Holds both ends of a stage's toothed belt under the carriage, and is its end stop. Datum: centre of the carriage's underside; z up.

Belt: 25 wide, 5 pitch, 1.68 from back to land, teeth 2.05 high, back at z = 0 under a flat lid. Pull: up to 1,880 N per end. M4 screws come down at x = ±14.8, y = 0 and ±40; lid screws, M3, at (±29.5, 0); 4 mm dowels at (±23, 0).

Runner blocks leave 36 between them across, and 9.2 between their end caps at y = 0. Rail tops are at z = -11.5, from x = 27.5 outward.

Travelling toward +y, you meet two 15 mm buffers at x = ±10, z = -27, with your face at y = -2.5: 8 kN. 5 mm further on, the same face must meet the metal horn of the buffers' stop block, 24 wide, from z = -16 up to -12; the horn passes under your body. Toward -y, metal must meet an end plate at y = -63, solid below z = -6. The belt's lower run is at z = -38. 800 a year.

Grip comes first. Twenty grooves across a 100 mm body take ten teeth from each end, 188 N per tooth. The bed is 1.4 mm deep for 1.68 mm of belt, so the closed lid squeezes the back by nearly 0.3 mm. It is 25.5 mm wide, which keeps the belt just off the screws. Their threads start 4.3 mm down, below the 3.8 mm grooves.

The body is 35.6 mm wide between the blocks. A crossbar, 68 x 8.8 mm, fits between the end caps; it carries the lid screws and stands on the rails while the belt is laid in.

A dog, 12 mm thick, reaches down to z = -35, 3 mm above the lower run. At its root 8 kN x 16 mm gives about 150 N/mm², so it is 6061-T6, milled in one piece with the clamp. An 18 mm nose reaches y = -63, its top cut down to z = -5, clear of the belt's teeth, which run out above it.

The model, in CadQuery:

```python
"""Belt clamp. Holds both belt ends, ten teeth each; the lid lies on its two ledges, at z = 0."""

import math
import cadquery as cq

COUNTERBORE = {4: 8, 5: 10}
LEAD_IN = 0.3
DOWEL_PRESS = (3.97, 7)  # diameter, depth: reamed
DOWEL_PILOT, DOWEL_SUNK = 3.8, DOWEL_PRESS[1]
RAIL_X = 35
BLOCK_W = 34
BLOCK_L = 56.8
BLOCK_Y = 33  # from the carriage's middle
PITCH = 5
BELT_W = 25
BUFFER = (15, 10, 4, 6)  # diameter, height, stud size and length
BUFFER_SQUEEZE = 5  # then metal meets metal; by then a pair has taken 15 J: a load of 40 kg at 0.85 m/s, or 6 kg at 2 m/s, each with the carriage's own 1.5 kg
CARRIAGE_L = 116
CLAMP_SCREW = (BELT_W / 2 + 2.3, 8 * PITCH)
CLAMP_W, CLAMP_L, CLAMP_T = 2 * RAIL_X - BLOCK_W - 0.4, 100, 11  # between the blocks
CLAMP_BED_W, CLAMP_BED = BELT_W + 0.5, 1.4  # keeps the belt off the screws, and squeezes its back by a sixth when the lid seats
CLAMP_GROOVE_R, CLAMP_GROOVE_DEPTH = 1.5, 3.8
CLAMP_THREAD_SINK = CLAMP_GROOVE_DEPTH + 0.5  # the threads begin below the grooves
CROSSBAR = (68, 2 * BLOCK_Y - BLOCK_L - 0.4)  # between the blocks' end caps; it stands on the rails until the screws lift it 0.5
ROOT_RELIEF, ROOT_RELIEF_L, ROOT_RELIEF_R, ROOT_RELIEF_H = 2, 7, 3, CLAMP_T + 0.5  # at the crossbar's roots, for the end caps' corners
CLAMP_DOWEL_X = 23
LID_SCREW_X = 29.5
NOSE_W, NOSE_DROP = 18, 5  # meets the end plate when the carriage has squeezed that plate's own buffers
DOG_FACE_Y, DOG_L, DOG_H = -2.5, 12, 24  # meets the stop block's buffers, then its horn
NOSE_Y = CARRIAGE_L / 2 + BUFFER[1] - BUFFER_SQUEEZE
SIDES = (1, -1)


def pair(x, y):
    return [(x, y), (-x, y)]


CLAMP_SCREWS = [(side * CLAMP_SCREW[0], side * k * CLAMP_SCREW[1]) for side in SIDES for k in (-1, 0, 1)]
CLAMP_GROOVES = round(CLAMP_L / PITCH)
CLAMP_DOWELS, LID_SCREWS = pair(CLAMP_DOWEL_X, 0), pair(LID_SCREW_X, 0)


def outline(corners):
    """A sketch through the corners (x, y) or (x, y, radius)."""
    points = [corner[:2] for corner in corners]
    sketch = cq.Sketch().polygon([*points, points[0]])
    for x, y, radius in (corner for corner in corners if len(corner) > 2):
        sketch = sketch.reset().vertices(cq.selectors.NearestToPointSelector((x, y, 0))).fillet(radius)
    return sketch.reset()


def symmetric(half):
    """A sketch from the corners of its right half, listed upward."""
    return outline(half + [(-x, *rest) for x, *rest in reversed(half)])


def clamp_outline():
    """Seen from above: nose, body and crossbar."""
    x, y, bar_x, bar_y = (size / 2 for size in (CLAMP_W, CLAMP_L, *CROSSBAR))
    waist, run_out = x - ROOT_RELIEF, bar_y + ROOT_RELIEF_L
    quarter = [(bar_x, bar_y, 1), (waist, bar_y, ROOT_RELIEF_R), (waist, run_out - ROOT_RELIEF, ROOT_RELIEF_R), (x, run_out), (x, y, 1)]
    return symmetric([(NOSE_W / 2, -NOSE_Y, 1), (NOSE_W / 2, -y, ROOT_RELIEF_R), *[(across, -along, *radius) for across, along, *radius in reversed(quarter)], *quarter])


# a slot with a half-round bottom
groove_x = CLAMP_BED_W / 2
groove_z = CLAMP_GROOVE_R - CLAMP_GROOVE_DEPTH
diagonal = CLAMP_GROOVE_R * math.sqrt(0.5)
groove_bottom = (
    cq.Workplane("XY", origin=(0, 0, groove_z))
    .moveTo(-groove_x - CLAMP_GROOVE_R, 0)
    .threePointArc((-groove_x - diagonal, -diagonal), (-groove_x, -CLAMP_GROOVE_R))
    .lineTo(groove_x, -CLAMP_GROOVE_R)
    .threePointArc((groove_x + diagonal, -diagonal), (groove_x + CLAMP_GROOVE_R, 0))
    .close()
    .revolve(180, (0, 0, 0), (1, 0, 0))
)
groove = (
    cq.Workplane("XY")
    .slot2D(CLAMP_BED_W + 2 * CLAMP_GROOVE_R, 2 * CLAMP_GROOVE_R)
    .extrude(groove_z)
    .union(groove_bottom)
)
grooves = (
    cq.Workplane("XY")
    .rarray(PITCH, PITCH, 1, CLAMP_GROOVES)
    .eachpoint(lambda loc: groove.val().moved(loc))
)

dog = (
    cq.Workplane("XY", origin=(0, DOG_FACE_Y - DOG_L / 2, -CLAMP_T))
    .rect(CLAMP_W, DOG_L)
    .extrude(-DOG_H)
)
root_relief = (
    cq.Workplane("XY")
    .rect(CLAMP_W, 2 * (DOG_L - DOG_FACE_Y))
    .extrude(-ROOT_RELIEF_H)
    .cut(cq.Workplane("XY").placeSketch(clamp_outline()).extrude(-ROOT_RELIEF_H))
)
above_nose = (
    cq.Workplane("XY", origin=(0, -CLAMP_L / 2 - NOSE_Y / 2, 0))
    .rect(CLAMP_W, NOSE_Y)
    .extrude(-NOSE_DROP)
)
bed = cq.Workplane("XY").rect(CLAMP_BED_W, CLAMP_L).extrude(-CLAMP_BED)

clamp = (
    cq.Workplane("XY")
    .placeSketch(clamp_outline())
    .extrude(-CLAMP_T)
    .union(dog)
    .cut(root_relief)
    .cut(above_nose)
    .cut(bed)
    .cut(grooves)
)

# clamp screws' counterbores, open to the sides except in the crossbar
clamp = (
    clamp.pushPoints([(x + math.copysign(COUNTERBORE[4] / 2, x), y) for x, y in CLAMP_SCREWS if y])
    .slot2D(2 * COUNTERBORE[4], COUNTERBORE[4])
    .cutBlind(-CLAMP_THREAD_SINK)
    .pushPoints(CLAMP_SCREWS)
    .hole(COUNTERBORE[4], CLAMP_THREAD_SINK)
)

# lid screws and dowel seats
clamp = (
    clamp.pushPoints(LID_SCREWS)
    .cskHole(3, 3 + 2 * LEAD_IN, 90, CLAMP_T)
    .pushPoints(CLAMP_DOWELS)
    .cskHole(DOWEL_PRESS[0], DOWEL_PRESS[0] + 2 * LEAD_IN, 90, DOWEL_PRESS[1])
    .pushPoints(CLAMP_DOWELS)
    .hole(DOWEL_PILOT, DOWEL_SUNK + 0.5)
)

# clamp screws' threads
clamp = (
    clamp.copyWorkplane(cq.Workplane("XY", origin=(0, 0, -CLAMP_THREAD_SINK)))
    .pushPoints(CLAMP_SCREWS)
    .cskHole(4, 4 + 2 * LEAD_IN, 90, CLAMP_T - CLAMP_THREAD_SINK)
)

result = clamp
```
